This lever swings a belt pulley 5° down onto a wheel and must soften the landing. Datum: pivot at the frame's front face, lever swung out; mm.
- Pivot pin 2 diameter; bush face 0.6 in front.
- Pinion: 18 teeth, module 0.5, 20°, 51.75 left, 1.3–3.7 in front.
- Pulley axis 32.3 left, 4.2 down. Pulley, 11.6 over its belt, reaches 1 behind. Bearing's inner ring, 4.3 outside, rests 0.6 behind; axle tail 2.44 x 2.85, 1.4 long, mustn't turn; M1.6 x 8 screw from behind.
- Frame channel 24.6–36.1 left, 8 deep. Stop recess 1.6 deep: roof 22.7 left, 7.9 up, slope 4.1°; floor, met at 7°, 23.4 left, 3.2 up, slope 11.1°.
- Switch, 3 diameter: 31.8 left, 2.8 up, 4.5 behind; sees metal at 0.5 swung out, none within 1 docked.
- Belt 3.1 radius, 11.6 left.

Pulley load 3.3 N; tooth knocks 13 N, 10,000 hourly. 1,000 yearly.

A stiff lever would pass the whole knock to the wheel, so I split it. The toothed arm is driven; the pulley's block hangs on a leaf 1 mm high and 3.5 mm thick. The 0.4 mm slit between them closes under overload, and the arm then backs the leaf. At 3.3 N the leaf's root sees 3.3 x 22 / 0.58, about 125 MPa. The knock adds more, so the roots of rib, lug and block have 0.5 mm radii, and fatigue must be tested.

The steel is 42CrMo4, hardened and tempered as bought; nothing warps afterwards. Faces are milled and five teeth hobbed while the piece is solid. Saws then cut the slit from front and back.

The stop lug is on the toothed arm, so the motor's blow at the stops doesn't pass through the leaf. The block's top is set back 1.2 mm to release the switch when docked. A 2.5 x 3.6 mm seat keys the axle.

CAD program (CadQuery, mm):

```python
"""Toothed lever.

Origin on the pivot at the frame's front face; X right, Y up, Z toward the front.
Drawn swung down by 6.2 degrees from the brief's swung-out place, so that its straight edges lie level.
"""

from math import acos, cos, degrees, pi, radians, sin, sqrt, tan
import cadquery as cq

M16 = 1.6
CLEAR = {M16: 1.8}
LEAD_IN = 0.2
MODULE, PRESSURE_ANGLE, BACKLASH = 0.5, 20, 0.03
SECTOR_TEETH = 189
ARM_BACK, SECTOR_BACK, ARM_FRONT, LEAF_FRONT = 0.6, 1.2, 2.2, 4.1
BOSS_FRONT, BLOCK_FRONT, BLOCK_BACK = -0.6, -1.3, -4
HUB_RIGHT, HUB_BOTTOM, HUB_SHOULDER, HUB_HEEL, HUB_R, CORNER_R = 2.3, -1.7, 2.7, -2.25, 3.5, 0.3
KINK_X, SLOPE = -12, 10.3
ARM_TOP, LEAF_TOP, LEAF = 7.85, 5.1, 1
SLIT = 0.4
SHORT_SAW, LONG_SAW, SAW_NECK, NECK_ROOM = 8, 12, 3, 0.3
SAW_OFF = SAW_NECK / 2 + NECK_ROOM
SAW_FRONT, SAW_BACK, SAW_RIB = ARM_FRONT + SAW_OFF, ARM_BACK - SAW_OFF, BLOCK_FRONT - SAW_OFF
SLIT_LEGS = [(0, SHORT_SAW, [(2.8, 3.8, SAW_FRONT), (2.8, 3.8, SAW_BACK)]),
             (SLOPE, LONG_SAW, [(-5.1, -17.6, SAW_FRONT), (-5.1, -6, SAW_BACK), (-17.6, -18.6, SAW_RIB)])]
RELIEF_HOLE_AT, RELIEF_HOLE_D = (-5.2, LEAF_TOP + SLIT / 2), 1.4
RIB_X = (-34.2, -29.2)
DIP_AT, DIP_R = (-38.3, 4.2), 2.65
LOBE_AT, LOBE_R = (-38.2, -0.7), 2.05
SECTOR_TOP, SECTOR_NECK, SECTOR_FOOT, SECTOR_INNER, SECTOR_R = 2.5, -1.2, -6.3, -45.25, 3.9
SECTOR_END, SECTOR_HEEL = -5, -46.2
SECTOR_STEP_X = -40  # the sector's back is thinned beyond the neck, which takes the docking blow at full thickness
SECTOR_GAPS = (-2, 5)  # tooth spaces, counted from the lever's axis; five whole teeth stand between them
AXLE_AT = (sum(RIB_X) / 2, -7.7)
BOSS_D = 4.2
TARGET_STEP = 1.2  # the block's top is set back beyond the switch's range, so the switch is free from 4 degrees on
WING_X, WING_Y = -35.7, (-2.1, -0.8)
LUG_X, LUG_LEVELS = (-24.9, -21.9), (LEAF_TOP + SLIT + 0.1, ARM_TOP - 0.45)  # behind the toothed arm; it makes both stops
ROOT_R = 0.5  # at the roots of rib, lug and block, which every stroke bends to and fro
INSIDE_R, TIP_R = 0.8, 0.55  # the end mills' radii at the foot of the lobe, at the wing and at the leaf's tip
KEY_WIDTH, KEY_LENGTH, KEY_DEPTH = 2.5, 3.6, 1.5  # seat in the boss for the axle's tail
PIN_D = 2


def turned(point, angle):
    c, s = cos(radians(angle)), sin(radians(angle))
    return (point[0] * c - point[1] * s, point[0] * s + point[1] * c)


def polar(radius, angle, centre=(0, 0)):
    x, y = turned((radius, 0), angle)
    return (centre[0] + x, centre[1] + y)


SECTOR_TIP = MODULE * (SECTOR_TEETH + 2) / 2


def round_corners(sketch, points, radius):
    for x, y in points:
        sketch.vertices(cq.selectors.NearestToPointSelector((x, y, 0))).fillet(radius).reset()


def plate(sketch, back, front):
    return cq.Workplane(origin=(0, 0, back)).placeSketch(sketch).extrude(front - back)


def tooth_space(teeth):
    """One involute tooth space on the X axis, open past the tips."""
    alpha, pitch_r = radians(PRESSURE_ANGLE), MODULE * teeth / 2
    base_r, root_r, out_r = pitch_r * cos(alpha), pitch_r - 1.25 * MODULE, pitch_r + 1.1 * MODULE

    def half_angle(r):
        roll = acos(base_r / r)
        return degrees((pi * MODULE / 2 + BACKLASH) / (2 * pitch_r) - (tan(alpha) - alpha) + tan(roll) - roll)

    radii = [root_r + (out_r - root_r) * k / 5 for k in range(6)]
    upper, lower = ([polar(r, side * half_angle(r)) for r in radii] for side in (1, -1))
    return (
        cq.Workplane()
        .spline(upper)
        .lineTo(out_r + MODULE, 0)
        .lineTo(*lower[-1])
        .spline(lower[::-1])
        .threePointArc((root_r, 0), upper[0])
        .close()
    )


def lever_kink(level):
    """Where one of the lever's long edges, level near the pivot, begins to slope."""
    return (KINK_X - (level - LEAF_TOP) * tan(radians(SLOPE / 2)), level)


def lever_edge(level, x):
    """The point at x on that edge."""
    return (x, level - max(lever_kink(level)[0] - x, 0) * tan(radians(SLOPE)))


def lever_outline():
    """The lever seen from the front, before slit and teeth are cut."""
    under, leaf_under = LEAF_TOP + SLIT, LEAF_TOP - LEAF
    throat_x = LOBE_AT[0] + LOBE_R
    throat_r = (lever_edge(under, throat_x)[1] - LOBE_AT[1]) / tan(radians(45 - SLOPE / 2))
    throat_end = (RIB_X[0], LOBE_AT[1] + sqrt(throat_r**2 - (throat_x + throat_r - RIB_X[0]) ** 2))
    lobe_start = (LOBE_AT[0] - sqrt(LOBE_R**2 - (SECTOR_NECK - LOBE_AT[1]) ** 2), SECTOR_NECK)
    on_tip = lambda y: (-sqrt(SECTOR_TIP**2 - y**2), y)
    hub = [(HUB_HEEL, HUB_BOTTOM), (HUB_RIGHT, HUB_BOTTOM), (HUB_RIGHT, HUB_SHOULDER), (HUB_RIGHT + HUB_SHOULDER - ARM_TOP, ARM_TOP)]
    hub_root = (HUB_HEEL + HUB_BOTTOM - leaf_under, leaf_under)
    wire = (
        cq.Workplane()
        .polyline([throat_end, lever_edge(leaf_under, RIB_X[0]), lever_kink(leaf_under), hub_root, *hub,
                   lever_kink(ARM_TOP), lever_edge(ARM_TOP, DIP_AT[0]), (DIP_AT[0], SECTOR_TOP), on_tip(SECTOR_TOP)])
        .threePointArc(on_tip(0), on_tip(SECTOR_END))
        .polyline([(SECTOR_HEEL, SECTOR_FOOT), (SECTOR_INNER, SECTOR_FOOT), (SECTOR_INNER, SECTOR_NECK), lobe_start],
                  includeCurrent=True)
        .threePointArc(polar(LOBE_R, -90, LOBE_AT), (throat_x, LOBE_AT[1]))
        .radiusArc(throat_end, throat_r)
        .close()
        .val()
    )
    outline = cq.Sketch().face(wire).push([DIP_AT]).circle(DIP_R, mode="s").reset()
    round_corners(outline, [hub_root], HUB_R)
    round_corners(outline, [(SECTOR_INNER, SECTOR_NECK)], SECTOR_R)
    round_corners(outline, [lobe_start], INSIDE_R)
    round_corners(outline, [throat_end], TIP_R)
    round_corners(outline, hub, CORNER_R)
    return outline


def leaf_outline():
    """Leaf and hub, which stand out in front of the toothed arm."""
    start = lever_edge(LEAF_TOP, RIB_X[0])
    return lever_outline().polygon(
        [start, (RIB_X[0], SECTOR_FOOT), (HUB_RIGHT + 1, SECTOR_FOOT), (HUB_RIGHT + 1, LEAF_TOP), lever_kink(LEAF_TOP), start],
        mode="i",
    )


def strip_outline(xs, levels):
    """The part of the lever's slope between two of its long edges."""
    points = [lever_edge(levels[0], x) for x in xs] + [lever_edge(levels[1], x) for x in xs[::-1]]
    return cq.Sketch().polygon(points + points[:1])


def with_roots(xs):
    return (xs[0] - ROOT_R, xs[1] + ROOT_R)


def rib_outline():
    """The rib behind arm and leaf, with its roots."""
    return strip_outline(with_roots(RIB_X), (LEAF_TOP - LEAF, ARM_TOP))


def lug_outline():
    """The lug stands on the driven arm, so the motor's blow at either stop doesn't pass through the leaf."""
    return strip_outline(with_roots(LUG_X), LUG_LEVELS)


def rooted_rib(xs, outline):
    """Rib or lug: its two ends run into the arm's back with a radius, and its sides follow the outline."""
    left, right = with_roots(xs)
    return (
        cq.Workplane("XZ")
        .moveTo(left, ARM_BACK)
        .radiusArc((xs[0], ARM_BACK - ROOT_R), ROOT_R)
        .lineTo(xs[0], BLOCK_FRONT)
        .lineTo(xs[1], BLOCK_FRONT)
        .lineTo(xs[1], ARM_BACK - ROOT_R)
        .radiusArc((right, ARM_BACK), ROOT_R)
        .close()
        .extrude(-ARM_TOP)
        .intersect(plate(outline, BLOCK_FRONT, ARM_BACK))
    )


def block_outline():
    """The block that hangs from the leaf and carries the pulley."""
    roots, tips = ([(x, y) for y in WING_Y] for x in (RIB_X[0], WING_X))
    eye = [polar((RIB_X[1] - RIB_X[0]) / 2, angle, AXLE_AT) for angle in (-180, -90, 0)]
    wire = (
        cq.Workplane()
        .polyline([eye[2], *[lever_edge(LEAF_TOP, x) for x in RIB_X[::-1]], roots[1], tips[1], tips[0], roots[0], eye[0]])
        .threePointArc(eye[1], eye[2])
        .close()
        .val()
    )
    block = cq.Sketch().face(wire)
    round_corners(block, roots, INSIDE_R)
    return block


outline = lever_outline()
lever = (
    plate(outline, ARM_BACK, ARM_FRONT)
    .union(plate(leaf_outline(), ARM_FRONT, LEAF_FRONT))
    .union(rooted_rib(RIB_X, outline))
    .union(rooted_rib(LUG_X, lug_outline()))
    .union(plate(block_outline(), BLOCK_BACK, BLOCK_FRONT))
)
block_root = (*lever_edge(LEAF_TOP - LEAF, AXLE_AT[0]), BLOCK_FRONT)
lever = lever.edges(cq.selectors.NearestToPointSelector(block_root)).fillet(ROOT_R)
lever = lever.cut(plate(rib_outline(), BLOCK_BACK, BLOCK_BACK + TARGET_STEP))
lever = lever.union(cq.Workplane(origin=(*AXLE_AT, BLOCK_FRONT)).circle(BOSS_D / 2).extrude(BOSS_FRONT - BLOCK_FRONT))

# the sector is thinner than the arm
lever = lever.cut(
    cq.Workplane(origin=(SECTOR_STEP_X - SECTOR_TIP / 2, 0, 0))
    .box(SECTOR_TIP, SECTOR_TIP, SECTOR_BACK, centered=(True, True, False))
)

# the slit frees the leaf, which softens the docking blow
for slope, saw, strokes in SLIT_LEGS:
    for start, end, level in strokes:
        plane = cq.Plane(origin=(KINK_X, LEAF_TOP, level), xDir=(*polar(1, slope), 0), normal=(*polar(1, slope + 90), 0))
        lever = lever.cut(
            cq.Workplane(plane).center((start + end) / 2, 0).slot2D(abs(end - start) + saw, saw).extrude(SLIT)
        )

lever = lever.cut(
    cq.Workplane(origin=(*AXLE_AT, BOSS_FRONT)).slot2D(KEY_LENGTH, KEY_WIDTH, 90).extrude(-KEY_DEPTH)
)
lever = (
    lever.faces(">Z")
    .workplane(origin=(0, 0, LEAF_FRONT))
    .pushPoints([RELIEF_HOLE_AT])
    .hole(RELIEF_HOLE_D)
    .pushPoints([(0, 0)])
    .cskHole(PIN_D, PIN_D + LEAD_IN, 90)
    .pushPoints([AXLE_AT])
    .hole(CLEAR[M16])
)

space = tooth_space(SECTOR_TEETH).extrude(ARM_FRONT)
for k in range(*SECTOR_GAPS):
    lever = lever.cut(space.rotate((0, 0, 0), (0, 0, 1), 180 + (k + 0.5) * 360 / SECTOR_TEETH))

result = lever
```
